The rear end of a hydraulic counterbalance swings on a pin and closes the cylinder's barrel. z runs from the pin's axis along the barrel, mm.
- Pin: journal 60 × 89 between a boss and a head. The pull acts 46 from the boss. Two bushes, 60 × 65 × 40, run on it.
- Barrel: 80 outside, 63 bore, its end at z 46; it needs centring.
- Four M12 tie rods, at ±37 across the pin and ±30 along it, clamp the barrel from its far end.
- This side of the piston holds air, which must breathe through a filter plug, M6 × 7, as the piston moves 193.
- Pull: 48 kN in work, 66 kN when the burst disc opens.
- Wet ore dust. Annual quantity 100.

All the pull comes in through four threads and leaves through one bore, so a solid C45 block suits it, milled half from each side.

- The body is 84 mm wide, which leaves play between boss and head and holds both bushes.
- Round the 65 mm bore the radius is 55 mm. The two sides together are 2 × 22.5 × 84 = 3,780 mm², stressed with 17 MPa at 66 kN.
- The M12 threads are 20 mm deep. At 66 kN each rod pulls with 16.5 kN, about 196 MPa. Below the threads the drilled holes keep 9 mm of metal toward the pin's bore.
- A seat of 80.1 mm, 6 mm deep, centres the barrel. The tie rods pass it with 1.6 mm to spare.
- A 6 mm hole in the seat's floor meets a cross hole from the side, whose mouth is tapped for the filter plug.

The model, in build123d:

```python
"""Balancer eye."""

import math
from collections import namedtuple
from build123d import *

CUT = Mode.SUBTRACT
PITCH = {3: 0.5, 4: 0.7, 5: 0.8, 6: 1, 8: 1.25, 10: 1.5, 12: 1.75, 14: 1.5, 16: 2, 18: 1.5, 20: 2.5, 24: 3, 30: 2}  # coarse, but for M14, M18 and M30
Holes = namedtuple("Holes", "face spots d depth kind seat pitch", defaults=("plain", None, None))


def facing(way, x=0, y=0, z=0):
    """The plane through a point with its normal along an axis, such as "-y"."""
    normal = [(1 if way[0] == "+" else -1) * (axis == way[1]) for axis in "xyz"]
    return Plane(origin=(x, y, z), x_dir=(0, 1, 0) if way[1] == "x" else (1, 0, 0), z_dir=normal)


def polar(r, angle, x=0, y=0):
    return x + r * math.cos(math.radians(angle)), y + r * math.sin(math.radians(angle))


def corners(x, y):
    return [(x, y), (-x, y), (-x, -y), (x, -y)]


def wrap(*discs):
    """The outline of a band drawn anticlockwise round discs (x, y, radius)."""
    ways = []
    for (x0, y0, r0), (x1, y1, r1) in zip(discs, discs[1:] + discs[:1]):
        ways.append(math.degrees(math.atan2(y1 - y0, x1 - x0) - math.acos((r0 - r1) / math.hypot(x1 - x0, y1 - y0))))
    with BuildSketch() as sketch:
        with BuildLine():
            for k, (x, y, r) in enumerate(discs):
                come, go, (x1, y1, r1) = ways[k - 1], ways[k], discs[(k + 1) % len(discs)]
                if r:
                    ThreePointArc(polar(r, come, x, y), polar(r, come + (go - come) % 360 / 2, x, y), polar(r, go, x, y))
                Line(polar(r, go, x, y), polar(r1, go, x1, y1))
        make_face()
    return sketch.sketch


def slab(sketch, z0, z1, at=Plane.XY, mode=Mode.ADD):
    return extrude(at.offset(z0) * sketch, amount=z1 - z0, dir=at.z_dir, mode=mode)


def across(sketch, y0, y1, mode=Mode.ADD):
    """Extrudes a side view (x, z) from y0 to y1."""
    return slab(sketch, -y1, -y0, Plane.XZ, mode)


def rod(d, z0, z1, at=Plane.XY, mode=Mode.ADD, spots=((0, 0),)):
    with Locations(*[at.location * Pos(x, y, (z0 + z1) / 2) for x, y in spots]):
        Cylinder(d / 2, abs(z1 - z0), mode=mode)


def drill(*rows):
    for row in rows:
        if row.seat:
            rod(row.seat[0], 0, row.seat[1], row.face, CUT, row.spots)
        rod(row.d, -row.depth, 0, row.face, CUT, row.spots)
        if row.kind == "blind":
            rod(tap_drill(row.d), -row.depth - 3 * PITCH[row.d], 0, row.face, CUT, row.spots)
        if row.kind in ("stopped", "dowel"):
            with Locations(*[row.face.location * Pos(x, y, -row.depth - 0.15 * row.d) for x, y in row.spots]):
                Cone(0, row.d / 2, 0.3 * row.d, mode=CUT)


def tap_drill(d):
    return round(d - PITCH[d], 1)


BARREL_D = 80
BARREL_FROM = 46
BARREL_SEAT = 6
BLOCK_W = 84
TIE_RODS = corners(37, 30)
JOURNAL_D = 60
BUSH_WALL = 2.5
EYE_HOLES = {"tie rods": Holes(facing("+z", z=BARREL_FROM + BARREL_SEAT), TIE_RODS, 12, 20, "blind"),
             "vent": Holes(facing("+z", 20, 0, BARREL_FROM), [(0, 0)], 6, 9, "stopped"),
             "air way": Holes(facing("-y", 20, -BLOCK_W / 2, 38), [(0, 0)], 5, BLOCK_W / 2, "stopped"),
             "breather": Holes(facing("-y", 20, -BLOCK_W / 2, 38), [(0, 0)], 6, 9, "blind")}

with BuildPart() as eye:
    top = BARREL_FROM + BARREL_SEAT
    across(wrap((0, 0, 55), (50, top - 5, 5), (-50, top - 5, 5)), -BLOCK_W / 2, BLOCK_W / 2)
    rod(JOURNAL_D + 2 * BUSH_WALL, -BLOCK_W / 2, BLOCK_W / 2, facing("+y"), CUT)
    rod(BARREL_D + 0.1, BARREL_FROM, top, mode=CUT)
    drill(*EYE_HOLES.values())

result = eye.part
```
